On a sampling robot a 0.72 mm syringe needle must be steadied at its tip, plates held down while it is drawn out, and drawers pulled open. One sprung piece does all three, gliding on two 3 mm rods, 36 mm apart, fixed in it. The needle runs 21 mm ahead of the rods.

Heights are from the slide's lower end; the piece parks 0.5 mm below it and drops 47 mm. The needle's hub, 6 mm thick, ends 4 mm below that line and its tip 55 mm below; the tip may never leave the guide, and a new needle must find its way in. A 12 x 5 mm magnet faces the rear, 6.5 mm behind the rods and, when parked, 6.5 mm above the line. Rod bearings begin 16 mm above it. A cord presses down with up to 3 N, and a drawer's catch resists with 3 N. Solvent drips occur. Yearly need: 400.

Fully lowered, the piece has its top 47.5 mm under the slide, so the needle's tip is then 7.5 mm below that top. The guiding bore has to begin higher than this. It starts 6.2 mm down and ends 13 mm down, so the tip stays 1.3 mm inside at the worst point. The bore is 1.5 mm wide. Above it, a funnel opens to 5.5 mm to catch a new needle, and a 7 mm recess, 4.2 mm deep, takes the hub when the guide is parked.

The bore runs through a round foot, 10 mm across and 8 mm long, which presses on the plate. Parked, it leaves 41.5 mm of needle free for deep wells.

A V-shaped bridge, 5 mm thick and open in its middle, joins the foot to the rods. Bosses 3 mm high lengthen the rods' seats to 8 mm. The magnet sits in a block 14 mm high, 2.5 mm below the bearings when parked, with 2 mm of metal in front of it to take the push when a drawer is shut. The pull draws the magnet toward the pocket's open rear, so it must be glued in with epoxy. Even 40 N, about the most that such a magnet grips, is under 0.4 MPa on the pocket's floor of 113 mm², and epoxy holds several MPa. All of it is milled from 6061 plate.

CAD program (build123d, mm):

```python
"""Needle guide. z = 0 is the top of its bridge, which parks 0.5 below the slide's lower end; the rear is +y."""

from build123d import *

UP = (0, 0, 1)
DOWN = (0, 0, -1)
BACK = (0, 1, 0)
NEEDLE_Y = -46
GUIDE_X = 18
GUIDE_Y = -25
GUIDE_ROD_D = 3
PULL_MAGNET_D, PULL_MAGNET_T, PULL_MAGNET_Y, PULL_MAGNET_Z = 12, 5, -18.5, 7
GUIDE_T, GUIDE_FOOT, GUIDE_BORE, FUNNEL_D, FUNNEL_Z = 5, 8, 1.5, 5.5, -4.2
ROD_BOSS_D = 7
ROD_BOSS_H = 3
ON_FLOOR = (Align.CENTER, Align.CENTER, Align.MIN)
FROM_TOP = (Align.CENTER, Align.CENTER, Align.MAX)


def at(place, way=UP, across=None):
    """A place whose z points along way."""
    return Location(Plane(place, x_dir=across, z_dir=way))


def block(xs, ys, zs, r=0, axis=Axis.Z, mode=Mode.ADD):
    """A box between those limits, its edges along axis rounded by r."""
    with BuildPart(mode=Mode.PRIVATE) as box:
        with Locations((sum(xs) / 2, sum(ys) / 2, sum(zs) / 2)):
            Box(abs(xs[1] - xs[0]), abs(ys[1] - ys[0]), abs(zs[1] - zs[0]))
        if r:
            fillet(box.edges().filter_by(axis), r)
    add(box.part, mode=mode)


def boss(d, places, way, length):
    with Locations(*[at(p, way) for p in places]):
        Cylinder(d / 2, length, align=ON_FLOOR)


def drill(d, places, way, depth):
    """Holes in a face that looks along way."""
    with Locations(*[at(p, way) for p in places]):
        Cylinder(d / 2, depth, align=FROM_TOP, mode=Mode.SUBTRACT)


def counterbore(d, head, sunk, places, way, depth):
    drill(d, places, way, depth)
    drill(head, places, way, sunk)


def outline(*corners, mode=Mode.ADD):
    """A polygon in the open sketch; a third number rounds that corner."""
    with BuildSketch(mode=Mode.PRIVATE) as shape:
        Polygon(*[c[:2] for c in corners], align=None)
        for u, v, r in (c for c in corners if len(c) == 3):
            fillet(shape.vertices().sort_by_distance((u, v, 0))[0], r)
    add(shape.sketch, mode=mode)


seat = PULL_MAGNET_D / 2 + 1
with BuildPart() as guide:
    with BuildSketch():
        right = [(5, NEEDLE_Y - 6.5, 4), (GUIDE_X + 5, GUIDE_Y - 3, 3), (GUIDE_X + 4, GUIDE_Y + 4, 3), (seat, GUIDE_Y + 4, 2.2), (seat, PULL_MAGNET_Y)]
        outline(*right, *[(-x, *rest) for x, *rest in reversed(right)])
        outline((-11, GUIDE_Y - 2, 2.2), (0, NEEDLE_Y + 5.5, 2.2), (11, GUIDE_Y - 2, 2.2), mode=Mode.SUBTRACT)
    extrude(amount=-GUIDE_T)
    block((-seat, seat), (PULL_MAGNET_Y - PULL_MAGNET_T - 2, PULL_MAGNET_Y), (0, PULL_MAGNET_Z + seat))
    boss(10, [(0, NEEDLE_Y, -GUIDE_T)], DOWN, GUIDE_FOOT)
    counterbore(GUIDE_BORE, 7, -FUNNEL_Z, [(0, NEEDLE_Y, 0)], UP, GUIDE_T + GUIDE_FOOT)
    with Locations((0, NEEDLE_Y, FUNNEL_Z)):  # it leads a new needle in; the tip then stays in the bore over the whole stroke
        Cone(GUIDE_BORE / 2, FUNNEL_D / 2, (FUNNEL_D - GUIDE_BORE) / 2, align=FROM_TOP, mode=Mode.SUBTRACT)
    boss(ROD_BOSS_D, [(x, GUIDE_Y, 0) for x in (-GUIDE_X, GUIDE_X)], UP, ROD_BOSS_H)
    drill(GUIDE_ROD_D + 0.03, [(x, GUIDE_Y, ROD_BOSS_H) for x in (-GUIDE_X, GUIDE_X)], UP, GUIDE_T + ROD_BOSS_H)
    with Locations(*[(x, GUIDE_Y, ROD_BOSS_H) for x in (-GUIDE_X, GUIDE_X)]):
        Cone(1, 2, 1, align=FROM_TOP, mode=Mode.SUBTRACT)
    drill(PULL_MAGNET_D + 0.1, [(0, PULL_MAGNET_Y, PULL_MAGNET_Z)], BACK, PULL_MAGNET_T)

result = guide.part
```
